- Closes a service opening in the side of a machine housing. A fitter takes it off, with a tool, to adjust a worm drive and its belt.
- Heights are from the floor. The opening is 250 mm wide and reaches from 310 to 500 mm.
- The wall is 25 mm steel plate. It is upright to a knee at 382 mm and leans inward by 21.5° above it. The outside of the knee is rounded to 75 mm.
- The wall has four M6 threads for the cover, 100 mm to each side of the opening's centre: two at 296 mm and two on the slope at 520.5 mm.
- Two ribs stand on the wall below the opening, their tops at 275 mm. They lie 62 to 132 mm to each side of its centre.
- Chips and splashed coolant outside; a belt runs inside.
- It carries no load beyond knocks and a leaning hand.
- 12 a year.

The opening runs across the knee of the wall, so a flat cover would stand off it. One piece of 1.5 mm DC01, laser-cut and bent once by 21.5°, lies on both flats. That is cheap at a dozen a year and needs no tooling.

It is 274 mm wide and overlaps the opening by 12 mm at each side, 26 mm below and about 38 mm up the slope. Its lower edge at 284 mm stays 9 mm above the ribs.

The bend is tight, with a 1.5 mm inside radius, while the wall's knee is rounded to 75 mm. The sheet therefore bridges the knee with a gap of about 1.3 mm and bears on the flats, where the screws are.

Four 7 mm holes take M6 screws, two on each flat. The extra millimetre lets them find threads in a welded wall. Outer edges are broken by 0.3 mm for the fitter's hands, and the cover is painted against coolant.

The part in OpenSCAD (millimetres):

```openscad
// Access cover.

$fn = 96;

LENGTH = 525;  // from the front face at x = 0 rearward
MID_X = -LENGTH / 2;
FOOT_HALF = 505;
TOP_HALF = 300;
EAVE_Z = 902;
LEAN = 21.5;
SHEET_BREAK = 0.3;
KNEE_Z = EAVE_Z - (FOOT_HALF - TOP_HALF) / tan(LEAN);
ACCESS_W = 250;  // on the far side: way in for the worm sleeve, and for the tools that set backlash and belt
ACCESS_Z = [310, 500];
ACCESS_RUN = 165;  // the cover's length up the slope from the knee
ACCESS_LAP = 12;  // its overlap beside the opening
ACCESS_SKIRT = 26;  // its overlap below the opening
SHEET = 1.5;
SHEET_HOLE = 7;  // wider, for covers and shims
BEND_STEPS = 12;
eps = 0.1;

// The cover's section line, at a height over its inner face and with both ends trimmed.
function skin(height, trim = 0) = [
    [FOOT_HALF - (ACCESS_RUN - trim) * sin(LEAN) + height * cos(LEAN),
     KNEE_Z + (ACCESS_RUN - trim) * cos(LEAN) + height * sin(LEAN)],
    for (i = [BEND_STEPS:-1:0])
        let (a = LEAN * i / BEND_STEPS)
        [FOOT_HALF - SHEET + (SHEET + height) * cos(a),
         KNEE_Z - SHEET * tan(LEAN / 2) + (SHEET + height) * sin(a)],
    [FOOT_HALF + height, ACCESS_Z[0] - ACCESS_SKIRT + trim]
];

// Extrudes a YZ section to both sides of the cover's middle.
module across(half) {
    translate([MID_X, 0, 0])
        rotate([90, 0, 90])
            linear_extrude(height = 2 * half, center = true)
                children();
}

module folded_sheet() {
    half = ACCESS_W / 2 + ACCESS_LAP;
    difference() {
        // the outside, with its edges broken
        hull() {
            across(half) polygon(skin(-eps));
            across(half) polygon(skin(SHEET - SHEET_BREAK));
            across(half - SHEET_BREAK) polygon(skin(SHEET, SHEET_BREAK));
        }
        // the hollow behind the sheet
        across(half + 1) polygon(skin(0, -5));
    }
}

module bolt_hole() {
    translate([0, 0, -1])
        cylinder(d = SHEET_HOLE, h = SHEET + 2);
}

module folded_access_cover() {
    difference() {
        folded_sheet();
        for (a = [-1, 1]) {
            // below the opening
            translate([MID_X + a * 100, FOOT_HALF, ACCESS_Z[0] - 14])
                rotate([-90, 0, 0])
                    bolt_hole();
            // up the slope
            translate([MID_X, 0, 0])
                rotate([0, 0, 180])
                    translate([0, -TOP_HALF, EAVE_Z])
                        rotate([90 - LEAN, 0, 0])
                            translate([a * 100, -410, 0])
                                bolt_hole();
        }
    }
}

folded_access_cover();
```
